At the back of an event robot, a removable panel carries the main switch, the charge socket and a pull handle. Two of these parts stand between the robot's decks and hold the panel.

Requirements, measured from the lower deck's top face and the part's vertical axis:
- The upper deck's underside is at 165 mm.
- Both decks are fixed by M6 screws on the axis, which reach 12 mm in from below and 13 mm from above.
- The panel's flat inner face is 7.5 mm from the axis.
- The panel is 1.5 mm thick, with 4.5 mm holes at heights of 30 and 130 mm for M4 x 12 screws.
- A pull of 100 N on the handle is shared by the two parts.
- The panel comes off often for service.
- 60 are needed a year.

A flat panel wants a flat seat, so I use 15 mm square 6061-T6 bar: its side lies exactly 7.5 mm from the axis without any milling. The bar is sawn to 165 mm, and all its holes are drilled and tapped in a jig.

The M6 end threads are 15 mm deep and their drill holes 18 mm. The two cross holes, at 30 and 130 mm, miss those by 10 mm or more. The M4 threads run right through the bar; a 12 mm screw has 10.5 mm of thread in it, enough for repeated removal, and chips can fall out.

If 50 N pulls at mid height, the bending is about 2 N m. Across a cross hole, 11 x 15² / 6 = 412 mm³ is left, so the stress is about 5 MPa.

CAD program (FreeCAD, mm):

```python
"""Panel post."""

import FreeCAD as App
import Part
from FreeCAD import Vector

PITCH = {3: 0.5, 4: 0.7, 5: 0.8, 6: 1, 8: 1.25}
TAP_DRILL = {3: 2.5, 4: 3.3, 5: 4.2, 6: 5, 8: 6.8}
PANEL_POST = 15
PANEL_SCREW_Z = (55, 155)
BASE_Z = 17
BASE_T = 8
DECK_Z = 190
BASE_TOP = BASE_Z + BASE_T
POST_L = DECK_Z - BASE_TOP
UP, DOWN = Vector(0, 0, 1), Vector(0, 0, -1)


def drill(shape, places, d, depth):
    """Holes that run from each place along its direction."""
    return shape.cut([Part.makeCylinder(d / 2, depth, point, direction) for point, direction in places])


def tap_drill_depth(size, depth):
    return depth + 3 * PITCH[size]


def tap(shape, places, size, depth):
    """Blind tapped holes, drilled three pitches deeper than the thread."""
    shape = drill(shape, places, size, depth)
    return drill(shape, places, TAP_DRILL[size], tap_drill_depth(size, depth))


POST_THREAD = 15

post = Part.makeBox(PANEL_POST, PANEL_POST, POST_L, Vector(-PANEL_POST / 2, -PANEL_POST / 2, 0))
post = tap(post, [(Vector(0, 0, 0), UP), (Vector(0, 0, POST_L), DOWN)], 6, POST_THREAD)
post = drill(
    post,
    [(Vector(0, PANEL_POST / 2, z - BASE_TOP), Vector(0, -1, 0)) for z in PANEL_SCREW_Z],
    4,
    PANEL_POST,
)

result = post.removeSplitter()
Part.show(result)
```
